Two of these uprights form the front corners of a welded tower that carries a patient hoist and two handrails; 60 are needed a year, for indoor use. Measured from the floor, the post stands on a plate at 208 mm and ends under the head plate at 2,107.3, is welded to shelves at 680 and 1,210 among others, and at 1,131 has a handrail's stub welded to its rear, with a gusset on its inner side, which at worst brings 1.91 kN m fore and aft and 0.23 kN m sideways. It must fit a corner 60 mm square behind thin panels, whose M5 screws enter its outer side at heights of 280, 1,040 and 2,040 mm, 14.5 and 36.5 mm behind its front face.

The handrail's stub decides the steel. Between the shelves at 680 and 1,210, taken as hinges, the longer side carries 451 / 530 = 0.85 of each moment. A 50.8 × 50.8 × 2.5 tube has 7,410 mm³, so the stresses are 219 MPa fore and aft and 26 sideways, 245 in the corner. S235 would yield; S355 leaves a factor of 1.4 in the same section.

The post is sawn to 1,899.3 mm with square ends. The 2.5 mm wall is thin for an M5 thread, so the panel screws get rivet nuts in 7 mm holes.

The holes go through both side walls. One post then serves left and right. They lie 11 mm either side of the tube's middle, where the fore-and-aft stress is about half its peak.

The part in CadQuery (millimetres):

```python
"""Front post."""

import cadquery as cq


def grid(xs, ys):
    return [(x, y) for x in xs for y in ys]


SHEET = 1.52
PLATE_10 = 9.53
PLATE_13 = 12.7
RIVET_NUT = {5: (7, 11), 6: (9, 13), 8: (11, 15)}  # hole, length as set
CROSS_TUBE = (50.8, 50.8, 2.5)
SILL_TUBE = (38.1, 120.65, 2.6)
CROSS_Z = 27
BEAM_Z = CROSS_Z + CROSS_TUBE[1]
BASE_TOP = BEAM_Z + SILL_TUBE[1]
TOWER_DEPTH = 520
TOWER_TOP = 2120
POST = (50.8, 50.8, 2.5)
CORE_X = (SHEET - TOWER_DEPTH, -SHEET)
POST_XS = (CORE_X[0] + POST[0] / 2, CORE_X[1] - POST[0] / 2)
HEAD_PLATE_T = PLATE_13  # it carries the boom between the posts
POST_Z = (BASE_TOP + PLATE_10, TOWER_TOP - HEAD_PLATE_T)
PANEL_SCREW_ZS = (280, 1040, 2040)
RETURN_SCREW_X, SIDE_SCREW_XS = -16, (POST_XS[0], -38)


def box_tube(section, z0, z1):
    """Hollow section (width, height, wall) along z."""
    w, h, wall = section
    return (
        cq.Workplane("XY", origin=(0, 0, z0))
        .rect(w, h)
        .extrude(z1 - z0)
        .edges("|Z")
        .fillet(wall)
        .faces(">Z")
        .workplane()
        .rect(w - 2 * wall, h - 2 * wall)
        .cutThruAll()
    )


half = POST[0] / 2
xs = [x - POST_XS[1] for x in (RETURN_SCREW_X, SIDE_SCREW_XS[1])]
post = (
    box_tube(POST, *POST_Z)
    .copyWorkplane(cq.Workplane("XZ", origin=(0, -half, 0)))
    .pushPoints(grid(xs, PANEL_SCREW_ZS))
    .hole(RIVET_NUT[5][0], 2 * half)
)

result = post
```
